Ahead of a small robot's front wall, a case on each side encloses the drive chain, and this piece is the case's inner side, 80 a year. Measured from the line where the aluminium floor's top meets the wall's front face, the floor reaches 81 mm forward, and an aluminium cover sheet runs 77 mm above it and turns down at the front with an outer radius of 7.5 mm. The piece stands along the floor's edge, 61 mm from the side plate, moving parts come to 39 mm from that plate, and the case must keep out water standing 45 mm above the floor and take knocks from rubble.

A flat plate closes this side, since floor, wall and cover already give the case its depth. It is 81 by 77 mm, laser-cut from 3 mm 5052 and welded all round, which seals it without a gasket. 3 mm is enough to weld without burning through and to take a knock, and leaves 19 mm to the moving parts.

The upper front corner has a radius of 7.5 mm, so the edge follows the cover's bend and the seam runs along an open outside corner that the torch can reach. There are no holes and no bends, so one blank serves both sides of the robot.

CAD program (FreeCAD, mm):

```python
"""Nose cheek. x runs back to the wall and y up; the origin is the upper front corner before rounding, 81 ahead of the wall and 77 above the floor."""

import FreeCAD as App
import Part
from FreeCAD import Vector

HULL_END = 249
HULL_BOTTOM = 50
CASE_TOP = 132
FRONT_X = -168
SKIN_T = 3
SKIN_BEND = 4.5
FLOOR_T = 5  # the floor carries the wheel drives' tooth forces to the side plates
FLOOR_Z = HULL_BOTTOM + FLOOR_T

length = HULL_END + FRONT_X

part = Part.makeBox(length, CASE_TOP - FLOOR_Z, SKIN_T, Vector(0, FLOOR_Z - CASE_TOP, 0))
corner = [e for e in part.Edges if e.CenterOfMass.distanceToPoint(Vector(0, 0, SKIN_T / 2)) < 0.001]
part = part.makeFillet(SKIN_BEND + SKIN_T, corner)

result = part
Part.show(result)
```
